- Carries the handgrip by which a steriliser's lid is lifted and lowered.
- Lid ring: 304 steel, 446 mm outside diameter, 22 mm high. Its hinge is at the back.
- Grip: 91 mm long, with an M12 × 1.75 thread 24 mm deep in one end. It lies level with the middle of the ring and tangential, its axis 262 mm from the lid's centre.
- Reference line: the radius 10° clockwise, seen from above, from the point opposite the hinge. The grip's threaded end is 19 mm anticlockwise of that line, and the grip runs on anticlockwise.
- Up to 80 N, upward or downward, at the middle of the grip.
- The lid reaches 134 °C and is wiped with disinfectant.
- One a machine, 1,500 a year.

One bent rod does the job of a bracket and a screw. It is 12 mm 304 bar, so its end takes the grip's M12 thread directly and its root can be welded to the ring.

- It leaves the ring radially along the reference line, then turns 90° into the grip's axis. At 262 mm the grip has 30 mm of finger room to the ring at its near end, and more further along.
- The bend has an 18 mm centre-line radius, 1.5 times the rod. It ends 1 mm before the grip begins.
- The last 24 mm carry the thread, which is cut and fills the grip's hole.
- The weakest place is the thread's core where the grip starts. There 80 N × 45.5 mm = 3.6 N m on 94 mm³ gives 39 MPa, well below yield.

The model, in build123d:

```python
"""Grip stud."""

from build123d import *

RING_R = 223
GRIP_R = 262
GRIP_START = 19
GRIP_THREAD = 24
STUD_D = 12
STUD_R = 18
STUD_PATH = [(RING_R, 0, 0), (GRIP_R, 0, 0), (GRIP_R, GRIP_START + GRIP_THREAD, 0)]


def swept(path, d, wall=0):
    """Rod or tube along a wire."""
    with BuildPart() as body:
        with BuildSketch(Plane(path @ 0, z_dir=path % 0)):
            Circle(d / 2)
            if wall:
                Circle(d / 2 - wall, mode=Mode.SUBTRACT)
        sweep(path=path)
    return body.part


corners = STUD_PATH
radius = STUD_R
d = STUD_D
wall = 0

with BuildLine() as line:
    FilletPolyline(*corners, radius=radius)

result = swept(line.wire(), d, wall)
```
